After fitting a spacer to an overhead line, a drone rises straight off. The spacer stays behind and so travels down past the flat back of the drone's control case. If the aircraft drifts, the spacer could catch on the case's top edge. Something must lead it past.

Heights are from that top edge, on the case's centre line:

- The spacer is V-shaped underneath, with its lowest point on the centre line. The V rises at 35° to each side from a tip rounded to a radius of 20 mm.
- Two upright guides beside the case limit the drift. The spacer can come no further than 2 mm in from the back face, and about 60 mm to either side.
- The case's back is a 2 mm sheet with clearance holes for M4 at 40 and 130 mm down.
- Other screw heads near the edge stand 2.2 mm proud of the back.
- Cable glands, up to 28 mm high, rise just behind the edge. The nearest are 21 mm across and centred 22 mm in from the back face and 15 mm to each side.
- Contact is glancing, at low speed. The spacer's paint must survive it.
- 20 a year, outdoors.

Only the spacer's lowest point touches first when it comes down the centre line, and for that a runner 20 mm wide is enough. It is too narrow for a sideways drift of 60 mm. The V then meets such a runner 31 mm above its lowest point, and that point reaches the edge level with the back's face, where it can catch. The runner is therefore 40 mm wide. The V meets it 24 mm above the lowest point, which passes the edge 1.5 mm clear.

It starts 55 mm above the case, higher than the glands, and slopes out by 12 mm over 50 mm, about 13°. That pushes the spacer away gradually. Then it runs 6 mm proud of the back, clear of the 2.2 mm screw heads, and tapers off below the lower screw.

Above the edge the runner thickens inward over the case's top, which supports the part that stands free. It stops 9 mm in from the back face, short of the glands.

PA12 slides well and spares the spacer's paint better than metal would. Printing from powder makes the ramp and overhang in one piece without a mould. Two countersunk holes take the M4 heads. A countersink 9 mm across leaves a full-size head of 8.96 mm only flush with the sliding face, and a hole printed slightly small lifts it into the spacer's paint. These are therefore 10 mm across, which sinks the heads by 0.5 mm.

The lower end runs out to a thin edge, which may chip.

CAD program (FreeCAD, mm):

```python
"""Case skid. x runs across the case, y is the height above the floor (the case's top edge is at 885), and z points into the case from its back face."""

import FreeCAD as App
import Part
from FreeCAD import Vector

CASE_T = 2
CASE_TOP = 885
SKID_W, SKID_T, SKID_SCREWS = 40, 6, (845, 755)        # wide enough for a spacer that has drifted 60 sideways
PZ = Vector(0, 0, 1)
SUNK_D = {4.5: 10}                                      # countersinks for ISO 10642 M4, whose head sinks by 0.5


def drill(piece, points, into, d, depth):
    """Cuts countersunk holes into the piece."""
    for at in points:
        piece = piece.cut(Part.makeCylinder(d / 2, depth, at, into))
        piece = piece.cut(Part.makeCone(SUNK_D[d] / 2, 0, SUNK_D[d] / 2, at, into))
    return piece


def make_case_skid():   # on the case's back: leads a fitted spacer past the top edge and the screw heads at take-off
    low = SKID_SCREWS[1] - 40
    ramp = [(low, 0), (low + 20, -SKID_T), (CASE_TOP + 5, -SKID_T), (CASE_TOP + 55, CASE_T + 4), (CASE_TOP + 55, CASE_T + 7), (CASE_TOP + 0.3, CASE_T + 7), (CASE_TOP + 0.3, 0)]
    points = [Vector(-SKID_W / 2, y, z) for y, z in ramp]
    skid = Part.Face(Part.makePolygon(points + points[:1])).extrude(Vector(SKID_W, 0, 0))
    bend = Vector(0, CASE_TOP + 5, -SKID_T)
    skid = skid.makeFillet(20, [e for e in skid.Edges if e.CenterOfMass.distanceToPoint(bend) < 0.01])
    return drill(skid, [Vector(0, y, -SKID_T) for y in SKID_SCREWS], PZ, 4.5, SKID_T)


result = make_case_skid()
Part.show(result)
```
